Below each elbow a round servo twists the forearm. Cover that servo with one piece that fits either arm.

Heights are from the elbow's axis, downward; x points away from the body.

- Servo: 52 across, from 50 to 96 down. Its lower face has four M3 threads on a 44 circle at 45 degrees. A horn 30 across turns in the middle.
- The forearm's covers start at 100.5 down, with a nearly round end 78 across. They turn 170 degrees each way and should look continuous with your piece.
- The servo's lead reaches out to x = −42 at 50 down and to −37 at 64, and enters the servo at 72.
- A cap on the elbow's inner side ends 60 down.
- The elbow folds the forearm forward by 125 degrees, round a drum on the upper arm that is 80 across and reaches from x = −31 to 52. A neck 46 deep from front to back, from x = −31 to 31, rises from the middle of the drum. Folded, the upper arm's cover lies 44 in front of the servo's axis.

Expect knocks, no working load. 600 a year.

ABS, moulded and painted, gives a large smooth surface at 600 a year. The piece is a cup with 2.2 mm walls. It widens from 78 mm across at the bottom to about 90 near the top, so the core draws upward without added draft, and the lead has room beside the servo.

The floor lies against the servo's lower face and carries all the fastening, so the sides stay free of screws. It is 3.5 mm thick, enough to sink the M3 heads flush, because the turning forearm begins only 1 mm below. A 34 mm hole gives the horn 2 mm all round.

On the inner side the top edge lies about 65 mm down, 5 mm below the elbow's cap. On the outer side it climbs to 43, 3 mm below the elbow's drum. In the middle of the front and back it lies 62 down, which leaves the top 12 mm of the servo bare there. So the piece as drawn doesn't yet cover the servo. Its outer wall can't rise to do so: with its edge at 57 it would strike the neck of the folded elbow. A second wall must be added inside, close round the servo, from the floor up to 50 down, with a slot open to the top on the inner side for the lead. With 0.75 degrees of draft on both faces and 1.3 mm left at the top, its upper edge stays within 28.5 mm of the servo's axis. The folded neck reaches 48 down there, 2 mm above that edge, and the wall draws with the core. Only at the slot does a strip of the servo stay bare, between the elbow's cap and the top edge. The shape is the same in front and behind, so one tool serves both arms.

The part in build123d (millimetres):

```python
"""Forearm cuff."""

import math
from bisect import bisect
from functools import cache
from itertools import accumulate
from build123d import *

WALL = 2.2
SEAT_ANGLE = 0.55
DRAFT, SEAT_DRAFT = (math.tan(math.radians(angle)) for angle in (0.75, SEAT_ANGLE))  # of the moulded covers, and of their faces that lie on something
TORSO_SEAM, ARM_SEAM, THIGH_SEAM, FOREARM_SEAM = 0, 6, 0, -2  # y at which their halves part


def centred(rows):
    return [(z, -half, half, *rest) for z, half, *rest in rows]


def parted(rows, seam):
    """The rows with their widest line on the seam."""
    return [(*row, seam) for row in rows]


HEAD_ROWS = centred([(1460, 43, -74, 32, 2.8), (1465, 49, -81, 39, 2.8), (1473, 56, -88, 49, 2.8), (1488, 64, -94, 60, 2.7), (1515, 72, -98, 74, 2.6),
                     (1555, 80, -101, 90, 2.6), (1595, 83, -102, 98, 2.6), (1630, 81, -99, 97, 2.6), (1700, 79, -96, 95, 2.6)])
HEAD_ENDS = dict(end=(60, "crown"), step=7)
TORSO_ROWS = centred([(1013, 121, -95, 100, 3), (1040, 124, -100, 105, 3), (1100, 126, -107, 112, 3), (1170, 134, -113, 117, 3),
                      (1246, 148, -113, 118, 3), (1310, 147, -104, 112, 3), (1358, 146, -88, 98, 3), (1380, 140, -80, 86, 2.9),
                      (1400, 108, -72, 74, 2.5), (1421, 66, -62, 64, 2.1)])
DECK_ROWS = centred([(1358, 146, -87, 98, 3), (1391, 125, -85, 80, 2.3), (1424, 61, -61, 61, 2)])
NECK_ROWS = centred([(1420, 52, -50, 50, 2.1), (1428, 49, -43, 43, 2.3), (1438, 42, -33, 33, 2.8), (1452, 37, -28, 28, 3.4), (1473, 35, -26, 26, 3.8)])
PELVIS_ROWS = centred([(870, 60, -70, 62, 3), (905, 76, -82, 74, 3), (940, 90, -89, 85, 3), (980, 110, -93, 95, 3), (1012, 120, -95, 100, 3)])
HIP_ROWS = centred([(71, 48, -56, 57.5, 2.3), (82, 53, -56.5, 57.5, 2.15), (96.4, 56.5, -57, 57.5, 2.05)])  # above the pitch axis
ARM_ROWS = centred([(-139, 45.5, -47, 47, 2.2), (-95, 46, -50, 50, 2.4), (-50, 46, -52, 52, 3), (-15, 47.5, -52, 52, 3.4), (48, 48, -52, 52, 3.4)])
ARM_ENDS = dict(end=(48, "cap"))
ELBOW_ROWS = centred([(-203, 44, -42, 42, 2.35), (-175, 44.7, -44.2, 44.2, 2.3), (-140, 45.5, -47, 47, 2.2)])
CUFF_ROWS = centred([(-99.5, 39, -39, 39, 2.2), (-75, 42, -41, 41, 2.3), (-40, 46, -42, 42, 2.5)])
FOREARM_ROWS = centred([(-250, 30, -33, 24, 3.2), (-215, 32, -36, 28, 3.2), (-165, 35, -38, 34, 3), (-125, 37.5, -39, 38, 2.6), (-100.5, 39, -39, 39, 2.2)])
PALM_ROWS = [(-109, -15, 18, -47, 47, 6), (-82, -22, 19, -47, 47, 5.5), (-48, -24, 19, -43, 41, 4.5), (-16, -20, 18, -33, 26, 4)]
THIGH_ROWS = [(-343, -38, 39, -48, 36, 4), (-315, -39, 43, -53, 40, 4), (-270, -41, 50, -57, 47, 4), (-200, -46, 60, -62, 54, 4), (-128, -54, 68, -70, 66, 4),
              (-90, -74, 71, -75, 73, 4), (-50, -90, 72, -77, 76, 4), (-10, -93, 72, -76, 76, 4), (24, -93, 72, -70, 70, 4)]
SHIN_ROWS = centred([(-326, 24.5, -24, 24, 3, 0), (-290, 29, -30, 29, 3, 0), (-240, 36.5, -43, 41, 3.4, 6), (-206, 40.5, -53, 53, 3.8, 10), (-168, 40.4, -57, 57, 3.8, 10),
                     (-90, 40, -57, 57, 3.8, 10), (-55, 38.5, -54, 48, 3.8, 10), (-30, 32, -49, 34, 3.4, -3), (-10, 17, -45, 14, 3.2), (8, 12.5, -42, 2, 3.2), (36, 12, -36, 0, 3.2)])
SHOE_ROWS = [(y, -half, half, -20, top, n, 3) for y, half, top, n in
             [(-180, 47, 40, 2.8), (-110, 48, 45, 2.7), (-70, 45, 58, 2.5), (-35, 42, 72, 2.6), (0, 42, 76, 3), (25, 42, 76, 3.4), (78, 41, 74, 3.6)]]
SHOE_ENDS = dict(start=(50, "cap"), end=(36, "cap"), splay=1)
UPRIGHT = Plane(origin=(0, 0, 0), x_dir=(0, 0, 1), z_dir=(0, 1, 0))
LENGTHWISE = Plane(origin=(0, 0, 0), x_dir=(0, 1, 0), z_dir=(0, 0, 1))


def skin_section(x, y0, y1, z0, z1, n, mid, draft=0.0, tilt=0.0):
    """A superellipse across X at x: n is 2 for an ellipse and 6 for nearly a rectangle. Both halves lean in from mid by the draft, and it tilts about mid by so many degrees."""
    y, half, edges = (y0 + y1) / 2, (y1 - y0) / 2, []
    for high in (z1 - mid, z0 - mid):
        turns, lean = [k * math.pi / 200 for k in range(201)], draft * abs(high)
        rise = [abs(math.sin(t)) ** (2 / n) if 0 < k < 200 else 0 for k, t in enumerate(turns)]
        fine = [Vector(x, y + (half - lean * r) * math.copysign(abs(math.cos(t)) ** (2 / n), math.cos(t)), mid + high * r) for t, r in zip(turns, rise)]
        run = [0, *accumulate((b - a).length for a, b in zip(fine, fine[1:]))]
        spots = [(bisect(run, s := run[-1] * k / 12) - 1, s) for k in range(1, 12)]
        points = [fine[0], *(fine[i] + (fine[i + 1] - fine[i]) * ((s - run[i]) / (run[i + 1] - run[i])) for i, s in spots), fine[-1]]
        ways = [Vector(0, -lean, way * high).normalized() * (run[-1] / 12) for way in (1, -1)]
        edges.append(Edge.make_spline(points, ways, parameters=list(range(13)), scale=False))
    return Wire(edges).rotate(Axis((x, 0, mid), (0, 1, 0)), tilt) if tilt else Wire(edges)


def rounded(row, depth, how):
    """Rows that close an end over depth: a full "crown", or a "cap" that is round seen one way and full the other."""
    x, y0, y1, z0, z1, n, mid = row
    y, out = (y0 + y1) / 2, []
    for f in (0.12, 0.2, 0.3, 0.4, 0.5, 0.6, 0.7, 0.8, 0.87, 0.93, 0.97, 0.99, 1):
        rise = math.sqrt(1 - f * f)
        full = lambda power: (1 - rise ** power) ** (1 / power)
        fy, fz = {"crown": (full(2.4), full(2.2)), "cap": (f, full(n))}[how]
        out.append((x + depth * (1 - rise), y + (y0 - y) * fy, y + (y1 - y) * fy, mid + (z0 - mid) * fz, mid + (z1 - mid) * fz, n, mid))
    return out


def even(rows, step):
    """Rows at even steps, on curves that pass through the given ones and never overshoot them."""
    steps = [math.hypot(b[0] - a[0], max(abs(v - u) for u, v in zip(a[1:5], b[1:5]))) for a, b in zip(rows, rows[1:])]
    rates = [[(v - u) / h for u, v in zip(a, b)] for a, b, h in zip(rows, rows[1:], steps)]
    slopes = [rates[0], *([2 * p * q / (p + q) if p * q > 0 else 0 for p, q in zip(a, b)] for a, b in zip(rates, rates[1:])), rates[-1]]
    out, count = [], min(max(round(sum(steps) / step), 8), 48)
    for i in range(count):
        s, k = i * sum(steps) / (count - 1), 0
        while k < len(steps) - 1 and s > steps[k]:
            s, k = s - steps[k], k + 1
        t, h = s / steps[k], steps[k]
        out.append([(1 + 2 * t) * (1 - t) ** 2 * a + t * (1 - t) ** 2 * h * p + t * t * (3 - 2 * t) * b + t * t * (t - 1) * h * q
                    for a, b, p, q in zip(rows[k], rows[k + 1], slopes[k], slopes[k + 1])])
    return out


def skin(rows, wall=0.0, start=None, end=None, at=UPRIGHT, step=13, draft=0.0, creased=False, splay=0.0):
    """The smooth solid through rows; with a wall, the room inside it, which runs 1 past an open end. A creased one runs straight from row to row.

    splay: degrees by which both its ends lean in.
    """
    rows = [(*r[:6], r[6] if len(r) > 6 else (r[3] + r[4]) / 2) for r in rows]
    if wall:
        near = [(rows[max(k - 1, 0)], rows[min(k + 1, len(rows) - 1)]) for k in range(len(rows))]
        rows = [(r[0], *(r[i] + wall * math.hypot(1, (b[i] - a[i]) / (b[0] - a[0])) * (1 if i % 2 else -1) for i in range(1, 5)), *r[5:]) for r, (a, b) in zip(rows, near)]
    for way, how in ((1, start), (-1, end)):
        first, rest = (rows[0], rows[1:]) if way > 0 else (rows[-1], rows[-2::-1])
        first = (first[0] + way * (wall if how else -bool(wall)), *first[1:])
        rows = ((rounded(first, way * max(how[0] - wall, 1), how[1]) if how else [first]) + rest)[::way]
    tilt = lambda x: splay * (rows[0][0] + rows[-1][0] - 2 * x) / (rows[-1][0] - rows[0][0])
    return Solid.make_loft([at * skin_section(*r, draft, tilt(r[0])) for r in (rows if creased else even(rows, step))], creased)


CLEAR = {2: 2.4, 2.5: 2.9, 3: 3.4, 4: 4.5, 5: 5.5, 6: 6.6, 8: 9}  # ISO 273, medium
WAYS = {"+x": (1, 0, 0), "-x": (-1, 0, 0), "+y": (0, 1, 0), "-y": (0, -1, 0), "+z": (0, 0, 1), "-z": (0, 0, -1)}
FAR = 500
CUT = Mode.SUBTRACT


def polar(r, angle):
    return r * math.cos(math.radians(angle)), r * math.sin(math.radians(angle))


def disc(d, at=(0, 0)):
    with BuildSketch() as sketch:
        with Locations(at):
            Circle(d / 2)
    return sketch.sketch


def outline(points):
    """A polygon; a third number rounds that corner."""
    with BuildSketch() as sketch:
        corners = [p[:2] for p in points]
        turn = sum(a[0] * b[1] - a[1] * b[0] for a, b in zip(corners, corners[1:] + corners[:1]))
        Polygon(*(corners if turn > 0 else corners[::-1]), align=None)
        for p in points:
            if len(p) > 2 and p[2]:
                fillet(sketch.vertices().sort_by_distance((*p[:2], 0))[0], p[2])
    return sketch.sketch


def station(axis, at):
    """The sketch plane square to an axis; its coordinates are (y, z), (x, z) or (x, y)."""
    return {"x": Plane.YZ.offset(at), "y": Plane.XZ.offset(-at), "z": Plane.XY.offset(at)}[axis]


def pad(axis, start, stop, sketch, mode=Mode.ADD):
    """Extrudes a sketch along an axis from start to stop."""
    return extrude(station(axis, start) * sketch, amount=abs(stop - start), dir=WAYS["-+"[stop > start] + axis], mode=mode, clean=mode == Mode.ADD)


def facing(origin, way, across=None):
    """A place whose z points that way."""
    return Plane(origin, x_dir=WAYS[across or ("+y" if "x" in way else "+x")], z_dir=WAYS[way]).location


def circle_of(place, pcd, angles, z=0):
    return [place * Pos(*polar(pcd / 2, a), z) for a in angles]


def holes(places, d, depth):
    with Locations(*places):
        Cylinder(d / 2, depth, align=(Align.CENTER, Align.CENTER, Align.MAX), mode=CUT)


def coned(places, d, depth, mouth):
    """Holes with a 90 degree mouth."""
    holes(places, d, depth)
    with Locations(*places):
        Cone(d / 2, mouth / 2, (mouth - d) / 2, align=(Align.CENTER, Align.CENTER, Align.MAX), mode=CUT)


def countersunk(places, size, depth):
    coned(places, CLEAR[size], depth, 2.24 * size)  # ISO 10642


def prism(axis, start, stop, sketch):
    """The extruded sketch as a solid of its own."""
    return pad(axis, start, stop, sketch, Mode.PRIVATE)


DIAGONALS = range(45, 360, 90)
SERVO_L = 46
SERVO_HORN = 30
SERVO_CASE_PCD = 44


@cache
def shell(name, wall=WALL):
    """The skin of that name, hollowed."""
    with BuildPart() as hollow:
        add(solid_skin(name, 0))
        add(solid_skin(name, wall), mode=CUT)
    return hollow.part


@cache
def solid_skin(name, wall=WALL / 2):
    if name == "skull":  # the head's left half, whose crown and back fall away from the middle by the draft
        return solid_skin("head", wall).transform_geometry(Matrix([[1, 0, 0, 0], [-SEAT_DRAFT, 1, 0, 0], [-SEAT_DRAFT, 0, 1, 0]]))
    halved = dict(draft=DRAFT)
    rows, ends = {
        "head": (HEAD_ROWS, HEAD_ENDS), "neck": (NECK_ROWS, dict(step=5, **halved)), "deck": (parted(DECK_ROWS, TORSO_SEAM), dict(creased=True)),
        "torso": (parted(TORSO_ROWS, TORSO_SEAM), halved), "pelvis": (parted(PELVIS_ROWS, TORSO_SEAM), halved),
        "arm": (parted(ARM_ROWS, ARM_SEAM), ARM_ENDS | halved), "elbow": (ELBOW_ROWS, {}), "cuff": (CUFF_ROWS, {}), "forearm": (parted(FOREARM_ROWS, FOREARM_SEAM), halved),
        "palm": (PALM_ROWS, {}), "hip": (HIP_ROWS, {}), "thigh": (parted(THIGH_ROWS, THIGH_SEAM), halved), "shin": (SHIN_ROWS, halved), "shoe": (SHOE_ROWS, dict(at=LENGTHWISE, **SHOE_ENDS, **halved)),
    }[name]
    return skin(rows, wall, **ends)


FOREARM_BASE = (-50, -42.5)
TWIST_SERVO = facing((0, 0, FOREARM_BASE[0] - SERVO_L), "-z", "-y")
CUFF_EDGE = [(-60, -66), (16, -61, 24), (27, -58, 6), (38, -43, 6), (60, -43)]  # its top, seen from the front


def over_cuff():
    return prism("y", -FAR, FAR, outline([*CUFF_EDGE, (60, 0), (-60, 0)]))


@cache
def make_forearm_cuff():
    low, face = CUFF_ROWS[0][0], TWIST_SERVO.position.Z
    with BuildPart() as cuff:
        add(shell("cuff"))
        add(solid_skin("cuff").intersect(pad("z", low, face, disc(FAR) - disc(SERVO_HORN + 4), Mode.PRIVATE)).solids())
        add(over_cuff(), mode=CUT)
        countersunk(circle_of(TWIST_SERVO, SERVO_CASE_PCD, DIAGONALS, face - low), 3, face - low)
    return cuff.part


result = make_forearm_cuff()
```
